Coils wound round a stator's teeth must not touch the steel at the core's ends, and a ring-shaped circuit board has to be held above the coil heads. The core's end face and axis are the datum.
- Core: 157.9 outside, 96 bore; twelve 14 mm teeth at 15° and every 30°. Slots run from radius 50.5 to 70 with 4 mm mouths.
- Three 3.2 mm holes in the core at radius 74, at 45°, 165° and 285°.
- Slot liners: 0.25 mm thick, against the slots' walls. They stand 3.25 mm out of each core end, through this part's slots, and keep the wire off the steel edges there.
- Coils: radius 52 to 67.5, heads up to 14.2 high, wound tight over this part.
- Board: 155 outside, 78 bore, three 3.2 mm holes at radius 73.7, from 30°.
- Housing bore 156; the rotor is 94.6 mm across.
- Winding near 125 °C, on a 400 V drive.
- Both core ends take the same part: 800 a year.

This piece must insulate at 125 °C, bear wire tension and carry fine shapes on one side. Moulded PPS with 40% glass does all three. The mould parts at the flat face on the core, and walls and posts have 1 degree of draft.

A 3.3 mm ring repeats the core's slots. Over each tooth a saddle with round edges lifts the wire to 4.5 mm, so that it bends without a sharp corner. A cheek at the inner end, 9.5 mm high, keeps the turns out of the bore.

Round the outside stands a wall 17.5 mm high, which holds the board 3.3 mm above the coil heads. It is 1.8 mm thick at the root and 1.3 mm at the top. Three posts in it take tapping screws for the board. Three tapered pegs locate the ring on the core.

The part in build123d (millimetres):

```python
"""End insulator."""

from math import cos, radians, sin, tan
from build123d import *

STATOR_BORE = 96
TEETH, TOOTH_W = 12, 14
SLOT_IN, SLOT_OUT, SLOT_MOUTH, SLOT_R = 50.5, 70, 4, 1
TOOTH_PITCH = 360 / TEETH
HALF_PITCH = TOOTH_PITCH / 2
TONGUE_ANGLE = 45
PEG_R = 74
PEG_D = 3
PEG_H = 2.5
INSULATOR_D, INSULATOR_BORE, INSULATOR_T, INSULATOR_DRAFT = 155, 97, 3.3, 1
SADDLE_W, SADDLE_H, SADDLE_IN, SADDLE_RAMP, CHEEK_W = 14.1, 1.2, 47, 25, 10.5
COIL_SEAT = INSULATOR_T + SADDLE_H
WALL_R, WALL_T, WALL_H, CHEEK_T, CHEEK_H = 73.7, 1.8, 17.5, 1.7, 9.5
POST_D, POST_HOLE, POST_ANGLE, ROOT_R = 6, 2.5, 30, 0.4
COIL_IN = 52
COIL_OUT = 67.5


def polar(radius, angle):
    return (radius * cos(radians(angle)), radius * sin(radians(angle)))


def bolt_circle(radius, count, first):
    return [polar(radius, first + k * 360 / count) for k in range(count)]


def chamfered(corners):
    """Turned corners (diameter, z); one with a third size becomes a chamfer of that size."""
    points = []
    for before, (d, z, *size), after in zip(corners[-1:] + corners, corners, corners[1:] + corners[:1]):
        for other in (before, after) if size else ():
            way = Vector((other[0] - d) / 2, other[1] - z).normalized() * size[0]
            points.append((d + 2 * way.X, z + way.Y))
        if not size:
            points.append((d, z))
    return points


def half_section(corners):
    with BuildSketch(Plane.XZ) as section:
        with BuildLine():
            Polyline([(d / 2, z) for d, z in chamfered(corners)], close=True)
        make_face()
    return section.sketch


def rounded_outline(corners):
    """A face through corners (x, y, radius)."""
    with BuildSketch() as outline:
        Polygon([corner[:2] for corner in corners], align=None)
        for x, y, radius in corners:
            if radius:
                fillet(outline.vertices().sort_by_distance((x, y, 0))[0], radius)
    return outline.sketch


def slot_corners(inset=0):
    """The stator slot that lies along x."""
    half = lambda x: x * tan(radians(HALF_PITCH)) - (TOOTH_W / 2 + inset) / cos(radians(HALF_PITCH))
    near, far, radius = SLOT_IN + inset, SLOT_OUT - inset, SLOT_R - inset
    return [(near, -half(near), radius), (far, -half(far), radius), (far, half(far), radius), (near, half(near), radius)]


STANDING, HANGING = (Align.CENTER, Align.CENTER, Align.MIN), (Align.CENTER, Align.CENTER, Align.MAX)
OUTWARD = (Align.MIN, Align.CENTER)
RING_SCREWS = bolt_circle(WALL_R, 3, POST_ANGLE)
PEGS = bolt_circle(PEG_R, 3, TONGUE_ANGLE)


def stator_slots():
    slot = rounded_outline(slot_corners())
    with BuildSketch() as slots:
        with PolarLocations(0, TEETH):
            add(slot)
        with PolarLocations(STATOR_BORE / 2, TEETH):
            Rectangle(2 * SLOT_MOUTH, SLOT_MOUTH)
    return slots.sketch


def inside_corners(builder, z):
    return builder.edges().filter_by(Plane.XY).filter_by_position(Axis.Z, z - 0.1, z + 0.1).filter_by(lambda edge: edge.is_interior)

def drafted_wall(middle, thickness, height):
    top = thickness - 2 * (height - INSULATOR_T) * tan(radians(INSULATOR_DRAFT))
    return half_section([(middle - thickness, INSULATOR_T), (middle + thickness, INSULATOR_T), (middle + top, height), (middle - top, height)])

with BuildPart() as saddle:  # the wire bends over its round edges, and its cheek keeps the turns out of the bore
    with BuildSketch(Plane.YZ.offset(SADDLE_IN)), Locations((0, INSULATOR_T)):
        SlotOverall(SADDLE_W, 2 * SADDLE_H)
    extrude(amount=WALL_R - SADDLE_IN)
    split(bisect_by=Plane((COIL_OUT + 0.5, 0, COIL_SEAT), z_dir=(tan(radians(SADDLE_RAMP)), 0, 1)), keep=Keep.BOTTOM)
    with BuildSketch(Plane.XY.offset(COIL_SEAT)), Locations((COIL_IN - CHEEK_T - 1, 0)):
        RectangleRounded(CHEEK_T, CHEEK_W, 0.5, align=OUTWARD)
    extrude(amount=CHEEK_H - COIL_SEAT, taper=INSULATOR_DRAFT)
    fillet(inside_corners(saddle, COIL_SEAT), ROOT_R)
with BuildPart() as insulator:
    Cylinder(INSULATOR_D / 2, INSULATOR_T, align=STANDING)
    revolve(drafted_wall(2 * WALL_R, WALL_T, WALL_H))
    with Locations(*RING_SCREWS), Locations((0, 0, INSULATOR_T)):
        Cone(POST_D / 2 + (WALL_H - INSULATOR_T) * tan(radians(INSULATOR_DRAFT)), POST_D / 2, WALL_H - INSULATOR_T, align=STANDING)
    fillet(inside_corners(insulator, INSULATOR_T), ROOT_R)
    with PolarLocations(0, TEETH, HALF_PITCH):
        add(saddle.part)
    Hole(INSULATOR_BORE / 2)
    extrude(stator_slots(), COIL_SEAT, dir=(0, 0, 1), mode=Mode.SUBTRACT)
    with Locations(*RING_SCREWS):
        Cone(POST_HOLE / 2 - 0.1, POST_HOLE / 2 + 0.06, WALL_H, align=STANDING, mode=Mode.SUBTRACT)
    with Locations(*PEGS):
        Cone(PEG_D / 2 - 0.2, PEG_D / 2, PEG_H, align=HANGING)

result = insulator.part
```
